A robot's wrist housing swings in a fork. One side hangs on a reducer. On the other, this hub closes the housing, gives it a second bearing, and lets a drive shaft in along the same axis. Distances run outward from the wrist's centre.

- Housing: bore 46 mm up to a seat at 26 mm; from there a recess 61 mm across to the face at 32 mm. Four M3 threads on a 53 mm circle in the seat.
- Fork bearing: 25 × 37 × 7, from 33 to 40 mm. Its outer ring is free to slide in a fixed carrier that starts at 33 mm.
- Shaft: 8 mm, in two sealed bearings 8 × 16 × 5, as far apart as the room allows. A gear ends at 18 mm.
- The fork bearing carries about 250 N.
- Grease must stay in the housing.
- 200 a year.

Three diameters have to share one axis here: the fit in the housing, the fork bearing's journal and the shaft's two bearings. Turning from 6061-T6 bar keeps them true, and only the screw holes follow on the mill.

A 45.97 mm spigot fills the housing's bore. A 60 mm flange, 5.5 mm thick, lies on the seat and ends 0.5 mm below the housing's face, clear of the carrier. The M3 heads are sunk by 3.2 mm for the same reason, which leaves 2.3 mm of metal under them. The spigot has 0.03 mm of play and no seal, so flange sealant on the seat keeps the grease in; round the shaft, the bearings' own seals do.

The journal is 25.01 mm, a light press for the fork bearing's inner ring, with a 28 mm shoulder behind it. The shaft's bearings sit at the hub's two ends, from 19 to 24 and from 35 to 40 mm, and a 14 mm bore between them leaves their shoulders. Their centres are 16 mm apart. The outer one lies inside the journal, under a 4.5 mm wall, so it costs no length.

CAD program (FreeCAD, mm):

```python
"""Wrist hub."""

import math
import FreeCAD as App
import Part
from FreeCAD import Vector

CLEAR = {2.5: 2.9, 3: 3.4, 4: 4.5, 5: 5.5, 6: 6.6, 8: 9, 10: 11}
LEAD = 0.5
SNUG = 0.01
HUB_SEAT = -26
HUB_D = 60
HUB_BORE = 46


def ring(centre, circle, count, start=0):
    """Points on a bolt circle; angles count from X about Z."""
    turns = [math.radians(start + 360 * k / count) for k in range(count)]
    return [Vector(*centre) + Vector(math.cos(t), math.sin(t), 0) * (circle / 2) for t in turns]


def spun(points):
    """Revolves a half section of (radius, height) about Z."""
    corners = [Vector(r, 0, z) for r, z in points]
    half = Part.Face(Part.makePolygon(corners + corners[:1]))
    return half.revolve(Vector(0, 0, 0), Vector(0, 0, 1), 360)


SUPPORT = (25, 37, 7)
SUPPORT_AT = 33
CROSS_BEARING = (8, 16, 5)
CROSS_SEAT = (CROSS_BEARING[1] - SNUG) / 2
SUPPORT_JOURNAL = (SUPPORT[0] + SNUG) / 2
HUB_SECTION = [(8.5, 19), (HUB_BORE / 2 - LEAD, 19), (HUB_BORE / 2 - 0.015, 19.5), (HUB_BORE / 2 - 0.015, -HUB_SEAT), (HUB_D / 2, -HUB_SEAT), (HUB_D / 2, 31), (HUB_D / 2 - LEAD, 31.5), (14, 31.5), (14, SUPPORT_AT),
               (SUPPORT_JOURNAL, SUPPORT_AT), (SUPPORT_JOURNAL, 39.5), (12, 40), (8.5, 40), (CROSS_SEAT, 39.5), (CROSS_SEAT, 35), (7, 35), (7, 24), (CROSS_SEAT, 24), (CROSS_SEAT, 19.5)]
WRIST_SPOTS = ring((0, 0, 31.5), 53, 4, 45)
WRIST_SINK = (6, 3.2)  # diameter, depth

hub = spun(HUB_SECTION)
for spot in WRIST_SPOTS:
    sink = Part.makeCylinder(WRIST_SINK[0] / 2, WRIST_SINK[1] + 2, spot + Vector(0, 0, 2), Vector(0, 0, -1))
    hole = Part.makeCylinder(CLEAR[3] / 2, 7.5, spot, Vector(0, 0, -1))
    hub = hub.cut(sink.fuse(hole))

result = hub
Part.show(result)
```
